- Carries a whole robot arm on its first joint and brings the supply cable in.
- Datum: middle of the sole; 0° is the cable side.
- Below: a flat plate 174 mm across. Four M8 screws with 16 mm washers on a 132 mm circle, at 45° and every 90°, tightened from above; two 8 mm dowels on the same circle at 33° and 213°, standing 8 mm up.
- Above: the joint's face at 78 mm. It has a 90 mm spigot, 3 mm long, and twelve M4 screws on a 102 mm circle, at 7.5° and every 30°, reaching 8 mm in. A 3 mm dowel sits on the same circle at 22.5°. The joint is 117 mm across. An index notch on its rim stands at 270° in mid-travel, and needs a mate on the foot.
- Cable: 8.2 mm, in an M16 × 1.5 gland 12 mm up. Its wires go up the middle; two M4 earth lugs end inside.
- Load: 200 N m tilting, 200 N m twisting.
- Spatter and splashes. 1,500 a year.

A hollow cone leads the load from the 117 mm joint out to bolts on a 132 mm circle. At 1,500 a year a gravity die pays, where turning from solid would waste most of the billet. A356 is cast sole up, brought to T6, milled on its faces and painted.

Walls are about 8 mm, and the skirt and top ring lean 1.5° to leave the die. The M8 heads need room from above, so four pockets cut into the cone down to pads 22 mm thick. Columns inside close the wall behind each pocket, which would otherwise break through. Tilt pulls only about 1.5 kN on a bolt, at worst, when the arm leans straight over one.

Under the spigot's recess the roof is 12.5 mm thick, with a 60 mm bore for the wires. The two earth threads go through this roof, where lugs are reached from the open sole. The gland has a flat 20 mm seat, since a curved wall would not seal.

The part in CadQuery (millimetres):

```python
"""Foot."""

from math import cos, radians, sin, tan
import cadquery as cq

SHOULDER_HEIGHT = 152
PITCH = {2: 0.4, 2.5: 0.45, 3: 0.5, 4: 0.7, 5: 0.8, 6: 1, 8: 1.25, 12: 1, 16: 1.5}
TAP_DRILL = {2: 1.6, 2.5: 2.05, 3: 2.5, 4: 3.3, 5: 4.2, 6: 5, 8: 6.8, 12: 11, 16: 14.5}
CLEAR = {2: 2.4, 2.5: 2.9, 3: 3.4, 4: 4.5, 5: 5.5, 6: 6.6, 8: 9}  # ISO 273 medium
LEAD_IN = 0.4
DOWEL = 3
DOWEL_LENGTH = 8
MARK, MARK_DEEP, MARK_LONG = 1.5, 0.5, 4  # index notch at the joint's seam: it meets the joint's own notch at the middle of its range
PILOT_HEIGHT = 3
PILOT_DEPTH = 3.5
CAST_FILLET = 1.5
LARGE_D, LARGE_BRANCH_Z, LARGE_PILOT = 117, 74, 90
LARGE_SCREW, LARGE_SCREWS, LARGE_CIRCLE, LARGE_THREAD_DEPTH = 4, 12, 102, 10.5
FOOT_D, FOOT_SKIRT, FOOT_CONE_TOP, FOOT_PAD, FOOT_CIRCLE, POCKET_R, POCKET_FLARE = 149, 18, 65, 22, 132, 8.4, 48
FOOT_HIGH = SHOULDER_HEIGHT - LARGE_BRANCH_Z
FOOT_WALL, FOOT_ROOF, FOOT_DOWEL, FOOT_DOWEL_ANGLE, EARTH_R = 8, 62, 8, 33, 38
FOOT_BORE, COLUMN_R, COLUMN_D = 60, 85, 64
GLAND_Z = 12
GLAND_X = 73
GLAND_SEAT = 20
GLAND_SEAT_DEPTH = 5


def polar(r, angle):
    return r * cos(radians(angle)), r * sin(radians(angle))


def ring_of(circle, count, start=0):
    return [polar(circle / 2, start + 360 * k / count) for k in range(count)]


def flipped(spots):
    return [(x, -y) for x, y in spots]


def corners(outline):
    """(radius, z) of an outline given as (diameter, z) or (diameter, z, chamfer)."""
    plain, points = [cq.Vector(p[0] / 2, p[1], 0) for p in outline], []
    for k, (p, here) in enumerate(zip(outline, plain)):
        sides = (plain[k - 1], plain[(k + 1) % len(plain)])
        points += [here + (side - here).normalized() * p[2] for side in sides] if len(p) > 2 else [here]
    return [(p.x, p.y) for p in points]


def turned(outline):
    return cq.Workplane("XZ").polyline(corners(outline)).close().revolve(360, (0, 0, 0), (0, 1, 0))


def pilot_recess():
    return [(0, -PILOT_DEPTH), (LARGE_PILOT, -PILOT_DEPTH), (LARGE_PILOT, -LEAD_IN), (LARGE_PILOT + 2 * LEAD_IN, 0), (0, 0)]


FOOT_TOP = cq.Workplane("XY", origin=(0, 0, FOOT_HIGH))
FOOT_FACE = FOOT_TOP.transformed(rotate=(0, 0, 15))
FOOT_SOLE = cq.Workplane(cq.Plane(origin=(0, 0, 0), xDir=(1, 0, 0), normal=(0, 0, -1)))
EARTH_FACE = cq.Workplane("XY", origin=(0, 0, FOOT_HIGH - PILOT_DEPTH))
GLAND_FACE = cq.Workplane("YZ", origin=(GLAND_X + GLAND_SEAT_DEPTH, 0, GLAND_Z))


def pocket_plan():
    tip, reach = FOOT_CIRCLE / 2 - POCKET_R / sin(radians(POCKET_FLARE)), 36
    half = reach * tan(radians(POCKET_FLARE))
    return (
        cq.Sketch()
        .polygon([(tip, 0), (tip + reach, -half), (tip + reach, half), (tip, 0)])
        .vertices("<X")
        .fillet(POCKET_R)
    )


def foot_skin():
    lean = 2 * tan(radians(1.5))
    return turned([(0, 0), (FOOT_D, 0), (FOOT_D - lean * FOOT_SKIRT, FOOT_SKIRT),
                   (LARGE_D + lean * (FOOT_HIGH - FOOT_CONE_TOP), FOOT_CONE_TOP), (LARGE_D, FOOT_HIGH), (0, FOOT_HIGH)])


def foot_room():
    room = turned([(0, -3), (FOOT_D - 2 * FOOT_WALL, -3), (FOOT_D - 2 * FOOT_WALL - 2, FOOT_SKIRT), (LARGE_D - 2 * FOOT_WALL, FOOT_ROOF),
                   (FOOT_BORE + 1.5, FOOT_ROOF, 1.5), (FOOT_BORE, FOOT_HIGH + 3), (0, FOOT_HIGH + 3)])
    # columns behind the bolt pockets
    column = cq.Solid.makeCone(COLUMN_D / 2, COLUMN_D / 2 + 4, FOOT_ROOF + 6)
    for x, y in ring_of(2 * COLUMN_R, 4, 45):
        room = room.cut(cq.Workplane(obj=column.moved(cq.Location((x, y, -3)))))
    roof = room.faces("|Z").faces(">Z[1]").val()
    return room.newObject(roof.outerWire().Edges()).fillet(CAST_FILLET)


foot = foot_skin().cut(foot_room())

pocket = cq.Workplane("XY", origin=(0, 0, FOOT_PAD)).placeSketch(pocket_plan()).extrude(FOOT_HIGH)
for angle in range(45, 360, 90):
    foot = foot.cut(pocket.rotate((0, 0, 0), (0, 0, 1), angle))

foot = foot.cut(turned(pilot_recess()).translate((0, 0, FOOT_HIGH)))

# top: the joint's screws and dowel
foot = (
    foot.copyWorkplane(FOOT_FACE)
    .pushPoints(ring_of(LARGE_CIRCLE, LARGE_SCREWS, -90 / LARGE_SCREWS))
    .cboreHole(TAP_DRILL[LARGE_SCREW], LARGE_SCREW, LARGE_THREAD_DEPTH, LARGE_THREAD_DEPTH + 3 * PITCH[LARGE_SCREW])
    .copyWorkplane(FOOT_FACE)
    .pushPoints([polar(LARGE_CIRCLE / 2, 90 / LARGE_SCREWS)])
    .cskHole(DOWEL, DOWEL + 0.6, 90, DOWEL_LENGTH - PILOT_HEIGHT)
)

# side: the cable gland's seat and thread
foot = (
    foot.copyWorkplane(GLAND_FACE)
    .pushPoints([(0, 0)])
    .cboreHole(16, GLAND_SEAT, GLAND_SEAT_DEPTH, GLAND_SEAT_DEPTH + FOOT_WALL + 2)
)

# sole: bolts and dowels
foot = (
    foot.copyWorkplane(FOOT_SOLE)
    .pushPoints(ring_of(FOOT_CIRCLE, 4, 45))
    .hole(CLEAR[8], FOOT_PAD)
    .copyWorkplane(FOOT_SOLE)
    .pushPoints(flipped(ring_of(FOOT_CIRCLE, 2, FOOT_DOWEL_ANGLE)))
    .cskHole(FOOT_DOWEL + 0.1, FOOT_DOWEL + 1, 90, 9)
)

# earth screws and index notch
foot = (
    foot.copyWorkplane(EARTH_FACE)
    .pushPoints(ring_of(2 * EARTH_R, 2, 90))
    .hole(4, FOOT_HIGH - PILOT_DEPTH - FOOT_ROOF)
    .copyWorkplane(FOOT_TOP)
    .pushPoints([polar((LARGE_D + MARK) / 2 - MARK_DEEP, -90)])
    .hole(MARK, MARK_LONG)
)

result = foot
```
